Please design the lug that holds the fixed end of an upper link on a pallet truck's lift. Two lugs straddle each link, and there are two links, so we need 1,200 a year.

Take the pin's axis as datum. The pin is 20 mm in diameter and level. The truck's upright bulkhead, a 20 mm steel plate, has its face 75 mm behind the axis. The link passes through a slot in it, 25 mm wide, reaching from 60 mm below the axis to 64 above; the lugs stand along the slot's two edges. The link is 23 mm wide over its bush flanges and swings about 18° either side of level.

It pushes the pin away from the bulkhead with about 7 kN, shared by two lugs. Both lugs' bores must line up once they are on the bulkhead. The truck works indoors.

Each lug carries 3.5 kN, a light load for steel plate, so a flat S235 profile, laser cut and welded to the bulkhead, is enough. The bore is reamed through both lugs after welding, because welding pulls them out of line. A hole laser cut at the finished 20 mm would leave the reamer nothing to cut, so the program draws it at 18 mm, with 1 mm to spare all round; after welding it is drilled out to 19.7 mm through both lugs in one line, then reamed to 20.

The eye has a 25 mm radius round the reamed 20 mm bore. In 15 mm plate the two sides of the eye leave 450 mm², stressed to about 8 MPa. From the eye the edges run straight and widen to a foot 92 mm tall, which stays within the slot's height.

At 18° the link also pulls up or down with 1.1 kN on each lug, 75 mm from the weld. The tall foot takes that at 4 MPa. The thickness is therefore well above what stress needs; it gives the pin a 15 mm seat on each side.

CAD program (CadQuery, mm):

```python
"""Link lug."""

import math
import cadquery as cq

PLATE = 15
BULKHEAD_FRONT = -165
LEVER_PIVOT = (-240, 165)
LINK_RISE = 375
LINK_PIVOT = (LEVER_PIVOT[0], LEVER_PIVOT[1] + LINK_RISE)
EYE_R = 25
PIN_D = 20
REAMING = 2  # left in the laser's hole: drilled to 19.7 and reamed to 20 through both lugs after welding


def lug(reach, half):
    """A pin's eye at the origin, on a foot at x = reach."""
    # The sides are drawn taut round the eye and a circle of radius half behind the foot
    slope = math.asin((half - EYE_R) / (reach + half))
    x, y = -EYE_R * math.sin(slope), EYE_R * math.cos(slope)
    foot = y + (reach - x) * math.tan(slope)
    return (
        cq.Workplane("XY")
        .moveTo(x, -y)
        .lineTo(reach, -foot)
        .lineTo(reach, foot)
        .lineTo(x, y)
        .threePointArc((-EYE_R, 0), (x, -y))
        .close()
        .extrude(PLATE)
        .faces(">Z")
        .workplane(origin=(0, 0, PLATE))
        .hole(PIN_D - REAMING)
    )


result = lug(BULKHEAD_FRONT - LINK_PIVOT[0], 60)
```
